A robot's control cabinet, 830 mm long, 348 wide and with upright corners of 25 mm radius, stands on a deck 175.5 mm above the floor; this part is its front and right-hand wall, and a second sheet welded to it makes the other two. The walls end at 1,030 mm under a lid that slopes down at 34° from 460 mm behind the front. In the front, measured to the right of the middle and up from the floor, sit a fan (124 mm square cut-out at 0, 402; screws at ±68), fittings of Ø30 at (±105, 238), Ø22 at (105, 334), Ø16 at (105, 290) and (88, 501), and two M6 screws at (±30, 530). The side needs openings from 222 to 924 mm high, 51 to 324 and 361 to 788 mm behind the front, the first for a service panel, the second for a door hinged at its front edge, with its upper rear corner cut parallel to the lid. It carries no load from the arm; 400 are made a year.

The wall carries only fittings, a door and a panel, so 1.9 mm DC01 sheet will do, with its stiffness coming from the bends. It is laser-cut flat with every opening in it, then bent round three upright corners.

Two of these bends are there because the sheet doesn't stop at its own two walls. It runs on round the far front corner and the near rear corner, to 100 mm from each. Both seams to the second sheet therefore lie on flat wall, where they are easy to weld and grind, and all the visible corners are bends.

The holes for round fittings are 0.5 mm over their thread, which leaves room for the coating. The two side openings have 3 mm corners and a 37 mm strip of wall between them, which has to carry the door's hinges. The upper edge follows the 34° slope and stays square to the sheet round the rear corner, so that the lid rests on it.

The model, in FreeCAD:

```python
"""Front shell. Front and near side, with a return round each end.
z = 0 is the floor, and x = 0 lies 206 mm behind the front; x runs to the rear. The near side is the right-hand one, on -y."""

import FreeCAD as App
import Part
from FreeCAD import Vector
from math import cos, radians, sin, tan

CLEARANCE = 12  # from the floor to the beams under the deck
BEAM_H = 76.2
DECK_T = 4.76
RAIL = 82.55
BEAM_TOP = CLEARANCE + BEAM_H
DECK_TOP = BEAM_TOP + RAIL + DECK_T
COLUMN_TOP = 1034
CAB_FRONT, CAB_REAR, CAB_W, CAB_R, SHEET = -206, 624, 348, 25, 1.9
CAB_TOP, SLOPE_X, SLOPE, FOLD_R = COLUMN_TOP - 2, 254, 34, 2
RETURN = 100  # the walls' seams lie this far round the far and the rear corner
OPEN_LOW = 222
OPEN_HIGH = 924
PANEL_X = (-155, 118)
DOOR_X = (155, 582)
DOOR_CUT_X = 320
VENT_CUT = 124
VENT_SCREW = 68
VENT_Z = 402
SOCKET_Y, SOCKET_Z, NETWORK_Z, ISOLATOR_Z = 105, 238, 290, 334
AIR_UNIT_Z = 501
AIR_SCREW_Y = 30
AIR_SCREW_Z = 530
AIR_PORT_X = 70
AIR_ELBOW = 18
FREE = {3: 3.4, 4: 4.5, 5: 5.5, 6: 6.6, 8: 9, 10: 11, 12: 13.5}


def block(x, y, z):
    """A box between the given limits."""
    return Part.makeBox(x[1] - x[0], y[1] - y[0], z[1] - z[0], Vector(x[0], y[0], z[0]))


def rounded(solid, r, way):
    """The straight-sided solid with its edges along the given way rounded."""
    edges = [e for e in solid.Edges if abs(e.tangentAt(e.FirstParameter).dot(way)) > 0.999]
    return solid.makeFillet(r, edges)


SIDE = CAB_W / 2
WALL_TOP = CAB_TOP - SHEET
SLOPE_WAY = Vector(cos(radians(SLOPE)), 0, -sin(radians(SLOPE)))
FOLD_BACK = FOLD_R * tan(radians(SLOPE / 2))
# across the front as seen from outside, and up from the floor; then the diameter
FRONT_PORTS = {"mains": ((-SOCKET_Y, SOCKET_Z), 30), "signals": ((SOCKET_Y, SOCKET_Z), 30), "network": ((SOCKET_Y, NETWORK_Z), 16), "isolator": ((SOCKET_Y, ISOLATOR_Z), 22), "air": ((AIR_PORT_X + AIR_ELBOW, AIR_UNIT_Z), 16)}


def wall_height(x):
    return WALL_TOP - max(0, x - SLOPE_X) * tan(radians(SLOPE))


PANEL_OPENING = [(PANEL_X[0], OPEN_LOW), (PANEL_X[1], OPEN_LOW), (PANEL_X[1], OPEN_HIGH), (PANEL_X[0], OPEN_HIGH)]
DOOR_OPENING = [(DOOR_X[0], OPEN_LOW), (DOOR_X[1], OPEN_LOW), (DOOR_X[1], OPEN_HIGH - (DOOR_X[1] - DOOR_CUT_X) * tan(radians(SLOPE))), (DOOR_CUT_X, OPEN_HIGH), (DOOR_X[0], OPEN_HIGH)]


def front_hole(across, z, d):
    return Part.makeCylinder(d / 2, 6, Vector(CAB_FRONT - 3, -across, z), Vector(1, 0, 0))


def vent_cutouts(across, z):
    half = VENT_CUT / 2
    opening = block((CAB_FRONT - 3, CAB_FRONT + 3), (-across - half, -across + half), (z - half, z + half))
    screws = [front_hole(across + i * VENT_SCREW, z + j * VENT_SCREW, FREE[4]) for i in (-1, 1) for j in (-1, 1)]
    return [rounded(opening, 3, Vector(1, 0, 0))] + screws


def front_cutouts():
    cuts = [front_hole(at[0], at[1], d + 0.5) for at, d in FRONT_PORTS.values()]
    cuts += [front_hole(y, AIR_SCREW_Z, FREE[6]) for y in (-AIR_SCREW_Y, AIR_SCREW_Y)]
    return cuts + vent_cutouts(0, VENT_Z)


def side_cutouts():
    cuts = []
    for opening in (PANEL_OPENING, DOOR_OPENING):
        points = [Vector(x, -SIDE - 3, z) for x, z in opening]
        prism = Part.Face(Part.makePolygon(points + points[:1])).extrude(Vector(0, 6, 0))
        cuts.append(rounded(prism, 3, Vector(0, 1, 0)))
    return cuts


def cabinet_plan(by):
    """The cabinet's plan, drawn in by the given distance, up to the top of the walls."""
    solid = block((CAB_FRONT + by, CAB_REAR - by), (by - SIDE, SIDE - by), (DECK_TOP, WALL_TOP))
    return rounded(solid, max(CAB_R - by, 8), Vector(0, 0, 1))


def cabinet_walls():
    """The walls under the sloping top, before they are parted into two sheets."""
    tangent = CAB_REAR - CAB_R
    centre = Vector(SLOPE_X - FOLD_BACK, -CAB_W, WALL_TOP - FOLD_R)
    middle = radians(90 - SLOPE / 2)
    start = centre + Vector(0, 0, FOLD_R)
    end = Vector(SLOPE_X, -CAB_W, WALL_TOP) + SLOPE_WAY * FOLD_BACK
    fold = Part.Arc(start, centre + Vector(FOLD_R * cos(middle), 0, FOLD_R * sin(middle)), end).toShape()
    rest = Part.makePolygon([
        end,
        Vector(tangent, -CAB_W, wall_height(tangent)),
        Vector(tangent, -CAB_W, CAB_TOP),
        Vector(centre.x, -CAB_W, CAB_TOP),
        start,
    ])
    slope = Part.Face(Part.Wire([fold] + rest.Edges)).extrude(Vector(0, 2 * CAB_W, 0))

    walls = cabinet_plan(0).cut(cabinet_plan(SHEET))
    walls = walls.cut(slope)
    walls = walls.cut(block((tangent, CAB_REAR + 1), (CAB_R - SIDE, SIDE - CAB_R), (wall_height(CAB_REAR), CAB_TOP)))

    # round the near rear corner the edge stays square to the sheet
    cuts = []
    for angle in range(0, 91, 10):
        a = radians(angle)
        low = wall_height(tangent + CAB_R * sin(a))
        points = [
            Vector(tangent + r * sin(a), CAB_R - SIDE - r * cos(a), z)
            for r, z in ((20, low), (30, low), (30, CAB_TOP), (20, CAB_TOP))
        ]
        cuts.append(Part.makePolygon(points + points[:1]))
    return walls.cut(Part.makeLoft(cuts, True, False))


shell = cabinet_walls()
shell = shell.cut(block((CAB_FRONT + RETURN, CAB_REAR + 1), (RETURN - SIDE, SIDE + 1), (0, CAB_TOP)))
for cutout in front_cutouts() + side_cutouts():
    shell = shell.cut(cutout)

result = shell.removeSplitter()
Part.show(result)
```
